Fingers turn this nut along an M6 × 1 threaded rod to push a loom's sliding bar outward, or to lock it. Datum: the bearing face and the rod's axis.

- It bears on a flat face around a hole of up to 6.6 mm.
- Yarn runs across above the rod, so nothing may reach more than 18 mm from the axis.
- Length along the rod: 23 mm at most.
- A hexagonal nut on the same rod, with corners 6.8 mm from the axis, must be able to come within 10 mm of the bearing face.
- Torque: 0.4 N m to tension, at most 1.3 N m to lock, which clamps with about 500 N and up to 1,100 N if friction is low. The loom's warp adds up to 100 N.
- Made by a printing workshop without moulds, 400 a year.

Leverage inside an 18 mm radius is the main problem. Two wings span 35 mm, so 0.4 N m takes about 15 N from each finger.

The nut is solid PLA, printed on its bearing face. The wings' lower edges rise at about 43°, so they need no support. The wings taper from 6 mm thick at the hub to 3 mm at the tips, with rounded rims and a 1 mm blend at the root.

The hub is only 9 mm high, while the wings go on to 18 mm. Their inner edges stay 7.5 mm from the axis, so the hexagonal nut passes between them.

The hub tapers from 14 mm at the bearing face to 12.8 mm. It prints with a 5 mm core hole and is then drilled and tapped through; behind the countersink 8.1 mm of thread remains.

The model, in FreeCAD:

```python
"""Wing nut."""

from math import asin, atan2, cos, hypot, sin

import FreeCAD as App
import Part
from FreeCAD import Vector

THREAD, PITCH = 6, 1
TAP_DRILL = THREAD - PITCH
MOUTH = 6.8
HUB_BASE_D, HUB_TOP_D, HUB_HEIGHT = 14, 12.8, 9
WING_SPAN, WING_HEIGHT, WING_R = 35, 18, 5
WING_TIP, WING_MIDDLE = 3, 8  # thickness at the tips and on the axis: a printed wing needs the thick root
WING_BLEND, WING_EDGE = 1, 0.8
WING_FOOT = 6  # radius at which a wing's lower edge starts
WING_ROOT, WING_GUSSET = 7.5, 1.2  # its upper edge leans out from the hub to pass a cap or hex nut's corners


def wing_tangent(x, z, side):
    """Where a straight edge from (x, z) runs into the wing's round end: side -1 below it, +1 above."""
    dx, dz = WING_SPAN / 2 - WING_R - x, WING_HEIGHT - WING_R - z
    reach = hypot(dx, dz)
    spread = asin(WING_R / reach)
    length, angle = reach * cos(spread), atan2(dz, dx) + side * spread
    return x + length * cos(angle), z + length * sin(angle)


foot, root = (WING_FOOT, 0), (WING_ROOT, HUB_HEIGHT + WING_GUSSET)
lower, upper = wing_tangent(*foot, -1), wing_tangent(*root, 1)
apex = WING_SPAN / 2 * WING_MIDDLE / (WING_MIDDLE - WING_TIP)

triangle = Part.makePolygon([
    Vector(0, -WING_MIDDLE / 2, 0),
    Vector(apex, 0, 0),
    Vector(0, WING_MIDDLE / 2, 0),
    Vector(0, -WING_MIDDLE / 2, 0),
])
taper = Part.Face(triangle).extrude(Vector(0, 0, 2 * WING_HEIGHT))

outline = [
    upper,
    root,
    (WING_ROOT - WING_GUSSET, HUB_HEIGHT),
    (0, HUB_HEIGHT),
    (0, 0),
    foot,
    lower,
]
points = [Vector(x, -WING_MIDDLE, z) for x, z in outline]
top = Vector(WING_SPAN / 2 - WING_R, -WING_MIDDLE, WING_HEIGHT)
tip = Part.Arc(points[-1], top, points[0]).toShape()
profile = Part.Wire([tip] + Part.makePolygon(points).Edges)
wing = Part.Face(profile).extrude(Vector(0, 2 * WING_MIDDLE, 0)).common(taper)

# one tapered wing, its rim rounded except on the bearing face
rim = [
    edge
    for edge in wing.Edges
    if edge.CenterOfMass.x > WING_FOOT / 2 + WING_EDGE / 2 and abs(edge.CenterOfMass.y) > WING_TIP / 4
]
wing = wing.makeFillet(WING_EDGE, rim)

hub = Part.makeCone(HUB_BASE_D / 2, HUB_TOP_D / 2, HUB_HEIGHT)
wings = wing.fuse(wing.mirror(Vector(0, 0, 0), Vector(1, 0, 0))).removeSplitter()
nut = wings.fuse(hub).removeSplitter()
blend = [
    edge
    for face in nut.Faces
    if isinstance(face.Surface, Part.Cone)
    for edge in face.Edges
    if not isinstance(edge.Curve, (Part.Circle, Part.Line))
]
nut = nut.makeFillet(WING_BLEND, blend)

bore = Part.makeCylinder(TAP_DRILL / 2, HUB_HEIGHT)
countersink = Part.makeCone(0, MOUTH / 2, MOUTH / 2, Vector(0, 0, HUB_HEIGHT - MOUTH / 2))
result = nut.cut(bore).cut(countersink)
Part.show(result)
```
